The tailplane of a drone lifts off for transport. At its left end this corner piece turns the tailplane's section down onto the fin.

Datum: the fin top's leading edge; x aft, y inboard, z up.
- Fin top: flat, 175 mm chord cut off at 136, 18 mm thick. Two 4 mm dowels at x 36 and 100 and a keyed 10 mm plug at x 62 engage as it is lowered.
- Tailplane end: y 28.6, leading edge x 6.6, z 25; 160 mm chord, 18 mm thick, skin and glue 1.2 mm. Its 10 mm spar tube lies 25 mm behind its leading edge and ends 2 mm short; its rear spar stands 109 mm behind that edge and runs out to the skins' end.
- Elevator hinge: 119 mm behind that edge. Its 2 mm wire runs 6 mm into this part, must be held there, and must come out for repair.
- A cable runs from the plug into the tailplane.
- A latch on the outboard face pulls down with 200 N; its catch has two 2.2 mm screws, 9 mm apart about x 62, at y -8.9 and z 11, on a seat that leans 9° inboard with the fin.
- Outdoors; 120 a year.

The outside has to bend through 90° in under 30 mm while the chord goes from 175 to 160 mm. With a cable way inside as well, a mould would need awkward cores. I sinter it in PA12, then fill and paint it.

The body blends five sections from the fin's top to the tailplane's end. A spigot 12 mm long enters the tailplane's skins and is bonded there, with a bore that clears the spar tube.

Below are two 4.1 mm bores, 6 mm deep, for the dowels, and a keyed seat 7.5 mm deep for the plug. The hollow for the cable would leave that seat without support, so a 13 mm boss stands round it. Elsewhere the hollow is at most 12 mm high in the 18 mm section, which leaves solid flanks for the latch's 200 N.

The hinge wire passes a bush seat and a 2.3 mm bore. Behind it a 2.5 mm hole takes an M3 set screw that shuts the wire in. The recess outside the screw is open at the top, so a key reaches it and the wire can be drawn out that way.

The part in CadQuery (millimetres):

```python
"""Left elbow, in the drone's frame: x aft, y inboard and z up as in the brief, whose datum lies at (988.4, -406.6, 472)."""

import math
import cadquery as cq

BOND = 0.16  # glue line against a formed skin
FIT = 0.1  # glue line elsewhere
PILOT = 1.7  # hole for a 2.2 tapping screw
EDGE = 0.5  # half the trailing edge's thickness
SKIN = 1.04
WIRE_BORE = 2.3
WIRE_PLAY = 0.8
HINGE_BUSH, HINGE_BUSH_L = (3, 2.04), 3  # bonded in line on a waxed wire: with the linkage they leave a surface 0.6 degrees of play
BUSH_SEAT = HINGE_BUSH[0] + FIT
BOOM_Y = 437
LAP = 12
ROUND_D = 10
ROUND_KEY = (1.9, 6)
FIN_Z, FIN_TOP = 280, 472
FIN_X, FIN_CHORD, TAIL_THICK = 882, 175, 18
FIN_SWEEP, FIN_LEAN = 29, 9
FIN_CAP = 136
FIN_PINS, FIN_PLUG_AT = (36, 100), 62  # behind the leading edge
TAIL_X, TAIL_Z, TAIL_HALF, TAIL_CHORD = 995, 497, 378, 160
ELEVATOR_AT = 119
TAIL_REAR_SPAR = 109
TAIL_TUBE = (10, 8)
TAIL_TUBE_X = 25
GRUB = (3, 6)
CATCH_HOLES = [(9.5, -4.5), (9.5, 4.5)]
ROUND_PLUG_L = 7.5


def foil(chord, thick, side, wall=0, end=1):
    """Points along one side of a NACA four-digit section, from the nose to end: wall inside it."""
    def spot(s):
        u = s * s
        half = 5 * thick * (0.2969 * s - 0.126 * u - 0.3516 * u ** 2 + 0.2843 * u ** 3 - 0.1036 * u ** 4) + EDGE * u
        return u * chord, side * half
    points = []
    for k in range(17):
        s = math.sqrt(end) * (k / 16) ** 1.2
        (x, z), (x0, z0), (x1, z1) = spot(s), spot(s - 1e-5), spot(s + 1e-5)
        step = side * wall / math.hypot(x1 - x0, z1 - z0)
        points.append((x + (z1 - z0) * step, z - (x1 - x0) * step))
    return points


def tilted(tilt, y, z):
    """The place of a section, with x aft, turned about x by tilt."""
    lean = math.radians(tilt)
    return cq.Location(cq.Plane(origin=(0, y, z), xDir=(1, 0, 0), normal=(0, -math.sin(lean), math.cos(lean))))


def foil_wire(tilt, y, z, nose, chord, until, wall=0):
    """A section with its nose at x = nose, cut off square that far behind it."""
    curves = [[cq.Vector(nose + px, pz) for px, pz in foil(chord, TAIL_THICK, side, wall, until / chord)] for side in (1, -1)]
    for curve in curves:
        curve[-1] = cq.Vector(nose + until, curve[-1].y)
    edges = [cq.Edge.makeSpline(curve, parameters=list(range(17))) for curve in curves]
    edges.append(cq.Edge.makeLine(curves[0][-1], curves[1][-1]))
    return cq.Wire.assembleEdges(edges).moved(tilted(tilt, y, z))


def room(tilt, y, z):
    """A section of the hollow."""
    points = [(33, 6), (66, 6), (104, 3.4), (104, -3.4), (66, -6), (33, -6)]
    return cq.Wire.makePolygon([cq.Vector(TAIL_X + px, py) for px, py in points], close=True).moved(tilted(tilt, y, z))


def fin_nose(z):
    """The right fin's leading edge at that height, from the boom's middle plane."""
    return cq.Vector(FIN_X + (z - FIN_Z) * math.tan(math.radians(FIN_SWEEP)), -(z - FIN_Z) * math.tan(math.radians(FIN_LEAN)), z)


def rod(d, start, end):
    """A round bar, or a bore, from one point to another."""
    way = cq.Vector(end) - cq.Vector(start)
    return cq.Solid.makeCylinder(d / 2, way.Length, cq.Vector(start), way)


LEAN = math.radians(FIN_LEAN)
FIN_OUT = cq.Vector(0, math.cos(LEAN), math.sin(LEAN))
ELEVATOR_WIRE = 2 * (TAIL_HALF + 6)
GRUB_Y = ELEVATOR_WIRE / 2 + WIRE_PLAY
ELBOW_ROWS = [(22, 404.5, 481, 992, 170, 133), (45, 398.5, 489, 994, 165, 129), (68, 389, 495, TAIL_X, 161, 127)]  # tilt, y, z, leading edge, chord, cut off at


def make_right_elbow():
    top = fin_nose(FIN_TOP) + cq.Vector(0, BOOM_Y, 0)
    rows = [(0, top.y, FIN_TOP, top.x, FIN_CHORD, FIN_CAP), *ELBOW_ROWS, (90, TAIL_HALF, TAIL_Z, TAIL_X, TAIL_CHORD, ELEVATOR_AT + 7)]
    plug_at = top + cq.Vector(FIN_PLUG_AT, 0, 0)
    fin = cq.Workplane("XY", origin=top.toTuple())
    plug = cq.Workplane("XY", origin=plug_at.toTuple())
    latch = cq.Plane(origin=(plug_at + FIN_OUT * 10.5).toTuple(), xDir=(0, -math.sin(LEAN), math.cos(LEAN)), normal=FIN_OUT.toTuple())
    elevator_x = TAIL_X + ELEVATOR_AT

    spigot = foil_wire(*rows[-1][:5], TAIL_REAR_SPAR - 0.5, SKIN + BOND)
    hollow = [room(*row[:3]) for row in (*rows[1:], (90, TAIL_HALF - LAP - 1, TAIL_Z))]
    elbow = (
        cq.Workplane(obj=cq.Solid.makeLoft([foil_wire(*row) for row in rows]))
        .union(cq.Workplane(obj=cq.Solid.extrudeLinear(spigot, [], cq.Vector(0, -LAP, 0))))
        .cut(cq.Workplane(obj=cq.Solid.makeLoft(hollow, True)))
    )

    pad = (
        cq.Workplane("XY")
        .box(12, 18, 7)
        .edges("|Z")
        .fillet(3)
        .translate((8, 0, -3.5))
        .val()
        .moved(cq.Location(latch))
    )
    elbow = elbow.union(cq.Workplane(obj=pad))
    elbow = elbow.union(plug.workplane(offset=2).circle((ROUND_D + 3) / 2).extrude(ROUND_PLUG_L - 0.5))  # a boss in the hollow backs the plug's seat
    elbow = elbow.cut(cq.Workplane(latch).pushPoints(CATCH_HOLES).circle(PILOT / 2).extrude(-5.8))

    elbow = elbow.cut(rod(TAIL_TUBE[0] + 2 * FIT, (TAIL_X + TAIL_TUBE_X, 300, TAIL_Z), (TAIL_X + TAIL_TUBE_X, TAIL_HALF + 0.5, TAIL_Z)))
    elbow = elbow.cut(rod(BUSH_SEAT, (elevator_x, 300, TAIL_Z), (elevator_x, TAIL_HALF + HINGE_BUSH_L, TAIL_Z)))
    for d, y in ((WIRE_BORE, 300), (GRUB[0] - 0.5, GRUB_Y)):  # the elevator's wire is drawn out through here
        elbow = elbow.cut(rod(d, (elevator_x, y, TAIL_Z), (elevator_x, BOOM_Y, TAIL_Z)))

    # the grub screw's recess is open at the top
    recess = (
        cq.Workplane("XZ", origin=(elevator_x, GRUB_Y + GRUB[1], TAIL_Z + TAIL_THICK / 2))
        .slot2D(TAIL_THICK + GRUB[0] + 0.2, GRUB[0] + 0.2, 90)
        .extrude(-TAIL_THICK)
    )
    elbow = elbow.cut(recess)

    elbow = elbow.cut(fin.pushPoints([(behind, 0) for behind in FIN_PINS]).circle(4.1 / 2).extrude(6))

    # The seat of a round connector: a bore with a keyway toward x
    bore = plug.circle(ROUND_D / 2 + FIT).extrude(ROUND_PLUG_L)
    keyway = plug.rect(ROUND_KEY[1] + FIT, ROUND_KEY[0] + FIT, centered=(False, True)).extrude(ROUND_PLUG_L)
    elbow = elbow.cut(bore.union(keyway))
    return elbow.cut(rod(6, plug_at + cq.Vector(0, 0, 6), plug_at + cq.Vector(0, -5, 15)))


result = make_right_elbow().mirror("XZ")
```
